Three beams of a sheet folder's back gauge run back under the table and need a link from their rear ends to a cross member, the same piece for all three, 180 a year. The beams end 8 mm ahead of the member's front face; two are 50 mm wide and 70 mm high, the middle one 100 mm wide and 40 mm high, with all undersides level. Measured up from that level, the member reaches from 114 to 214 mm, where the table's slats lie on it, and has M8 threads at 142 and 186 mm, 40 mm either side of each beam's middle; each link carries an estimated 300 N downward.

A flat plate does this job: the beam's end is welded to its lower half, and its upper half is screwed to the cross member. I cut it from 8 mm S235, which fills the gap between beam and member. For 300 N it is far stronger than it need be.

The widest beam sets the width: 110 mm leaves a 5 mm ledge for the weld on each side of it, and the plate also reaches 6 mm below the beams for the seam there. The narrower beams find more room on the same plate, so one piece serves all three. At the top it ends 10 mm below the member's upper edge, out of the slats' way, which makes it 210 mm high.

Four 9 mm holes take the M8 screws. Their play of 0.5 mm all round takes up small errors between the welded table and the beams.

CAD program (OpenSCAD, mm):

```openscad
// Hanger. LEG_Z, BEAM_Z and HANGER_TOP are heights from the floor; the beams' undersides lie at 861.
// The plate is drawn with y upward from the cross member's middle, 164 above those undersides, and z = 0 on the beams' ends.

$fn = 96;

CLEAR_8 = 9;  // ISO 273 medium, M8
LEG_Z = [228, 1075];
REAR_MEMBER = [50, 100, 4];
BEAM_Z = 861;
HANGER = [110, 8];
HANGER_TOP = 1065;
HANGER_SCREWS = [for (u = [-40, 40], v = [-22, 22]) [u, v]];  // about the rear member's middle
eps = 0.01;

module drill(points, d, depth) {
    for (p = points)
        translate([p[0], p[1], -eps])
            cylinder(d = d, h = depth + 2 * eps);
}

middle = LEG_Z[1] - REAR_MEMBER[1] / 2;
bottom = BEAM_Z - 6;

difference() {
    translate([-HANGER[0] / 2, bottom - middle, 0])
        cube([HANGER[0], HANGER_TOP - bottom, HANGER[1]]);
    drill(HANGER_SCREWS, CLEAR_8, HANGER[1]);
}
```
